This closes the electrics space behind a router's crossbeam, from below and behind. Datum: uprights' rear plane, beam's lower edge, mid-width; x right.

- Uprights 328 apart. M4 threads at x = -155, 0, 155: in the beam, 97.5 forward, from below; in the top plate, 126 up, from behind.
- Rear (x, height): 48 V supply, 0.76 kg, M4 on 150 x 50 at (53, 60); mains inlet 27.5 x 47.5 at (-137, 82), M3 at 40; USB 13 x 12 at (-85, 46), M3 at 28; M16 gland at (-72, 20); 50 mm fan at (-83, 84), M3 on 40 x 40.
- Below (x, forward): spindle driver on four 4.2 mm posts, 54 x 39, at (-120, 32); 16 mm grommet at (145, 44), whose leads stay when the cover comes off; three M4 earth screws.

About 65 W of heat leaves past motor drivers at x = 11 to 119. Mains inside: the metal must be earthed. 400 a year.

The uprights already close the sides, so two faces are enough: one sheet with a single bend, 326 wide, with a floor of 103 and a wall of 130. It slides in between the uprights with 1 mm each side.

Galvanised steel, 1.5 thick, is laser-cut with all its openings and then bent. It stays unpainted, because the zinc resists rust and lets the earth screws touch metal directly.

The grommet's hole opens to the front edge through a 6 mm slot. The cover can be drawn back off the leads without unplugging a motor.

Air enters at the fan on the left of the wall and leaves by 14 slots of 3 x 32 in the right half of the floor, so it crosses the whole space and passes the drivers. The slots give 1,300 mm². At half of a 25 m³/h fan's free flow, 65 W warms the air by 65 / (1,200 x 0.0035) = 15 K, still to be tested. Slots in the floor also keep falling chips out.

CAD program (CadQuery, mm):

```python
"""Electrics cover."""

import cadquery as cq

SIDES = (-1, 1)
CLEAR = {3: 3.4, 4: 4.5, 5: 5.5, 6: 6.6, 8: 9}
FRAME_W = 388
UPRIGHT_CELL = 30
UPRIGHT_CELLS = 3
UPRIGHT_D = UPRIGHT_CELL * UPRIGHT_CELLS
BEAM_H = 120
BEAM_T = 15
TOP_T = 12
COVER_W, COVER_T, COVER_R, COVER_LAP, COVER_SCREWS_X = FRAME_W - 2 * UPRIGHT_CELL - 2, 1.5, 1.5, 2, (-155, 0, 155)
COVER_FLOOR, COVER_WALL = UPRIGHT_D + BEAM_T - COVER_LAP, BEAM_H + TOP_T - COVER_LAP
SUPPLY_48_X = 53
SUPPLY_48_HOLES = (150, 50)
DRIVER_AT = (-120, -32)
DRIVER_HOLES = (54, 39)
FAN_S = 50
FAN_HOLES = 40
FAN_AT = (-83, 84)
INLET_AT, INLET_CUT, INLET_SCREWS = (-137, 82), (27.5, 47.5), 40
GLAND_AT = (-72, 20)
GLAND_THREAD = 16
USB_AT, USB_CUT, USB_SCREWS = (-85, 46), (13, 12), 28
GROMMET_AT = (145, -44)
GROMMET_HOLE = 16
GROMMET_MOUTH = 6
EARTH_AT = [(-72, -42), (-24, -38), (-24, -54)]
VENT_W, VENT_L, VENT_PITCH, VENTS, VENTS_AT = 3, 32, 6, 14, (90, -48)


def grid(size, centre=(0, 0)):
    """The corners of a rectangle."""
    return [(centre[0] + a * size[0] / 2, centre[1] + b * size[1] / 2) for a in SIDES for b in SIDES]


COVER_FRONT_SCREWS = [(x, -UPRIGHT_D - BEAM_T / 2) for x in COVER_SCREWS_X]
COVER_TOP_SCREWS = [(x, BEAM_H + TOP_T / 2) for x in COVER_SCREWS_X]
COVER_SUPPLY_SCREWS = grid(SUPPLY_48_HOLES, centre=(SUPPLY_48_X, BEAM_H / 2))
COVER_INLET_SCREWS = [(INLET_AT[0] + s * INLET_SCREWS / 2, INLET_AT[1]) for s in SIDES]
COVER_USB_SCREWS = [(USB_AT[0] + s * USB_SCREWS / 2, USB_AT[1]) for s in SIDES]
COVER_FAN_SCREWS = grid((FAN_HOLES, FAN_HOLES), centre=FAN_AT)
COVER_POSTS, POST_D = grid(DRIVER_HOLES, centre=DRIVER_AT), 4.2

t = COVER_T
cover = (
    cq.Workplane("YZ")
    .moveTo(-COVER_FLOOR, 0)
    .lineTo(-COVER_FLOOR, -t)
    .lineTo(-COVER_R, -t)
    .tangentArcPoint((t, COVER_R), relative=False)
    .lineTo(t, COVER_WALL)
    .lineTo(0, COVER_WALL)
    .lineTo(0, COVER_R)
    .tangentArcPoint((-COVER_R, 0), relative=False)
    .close()
    .extrude(COVER_W / 2, both=True)
)

# floor openings
cover = (
    cover.copyWorkplane(cq.Workplane("XY"))
    .pushPoints(COVER_FRONT_SCREWS + EARTH_AT).circle(CLEAR[4] / 2).cutBlind(-t)
    .pushPoints(COVER_POSTS).circle(POST_D / 2).cutBlind(-t)
    .pushPoints([GROMMET_AT]).circle(GROMMET_HOLE / 2).cutBlind(-t)
    # open to the front, so that the cover slides off the leads
    .pushPoints([(GROMMET_AT[0], GROMMET_AT[1] - COVER_FLOOR / 2)]).rect(GROMMET_MOUTH, COVER_FLOOR).cutBlind(-t)
    # all the air leaves past the stepper drivers, and blows chips away from these slots
    .center(*VENTS_AT).rarray(VENT_PITCH, 1, VENTS, 1).slot2D(VENT_L, VENT_W, 90).cutBlind(-t)
)

# wall openings
cover = (
    cover.copyWorkplane(cq.Workplane("XZ"))
    .pushPoints(COVER_TOP_SCREWS + COVER_SUPPLY_SCREWS).circle(CLEAR[4] / 2).cutBlind(-t)
    .pushPoints(COVER_INLET_SCREWS + COVER_USB_SCREWS + COVER_FAN_SCREWS).circle(CLEAR[3] / 2).cutBlind(-t)
    .pushPoints([GLAND_AT]).circle((GLAND_THREAD + 0.2) / 2).cutBlind(-t)
    .pushPoints([FAN_AT]).circle((FAN_S - 3) / 2).cutBlind(-t)
)
for at, size in ((INLET_AT, INLET_CUT), (USB_AT, USB_CUT)):
    cover = cover.cut(cq.Workplane("XZ").center(*at).rect(*size).extrude(-t).edges("|Y").fillet(1))

result = cover
```
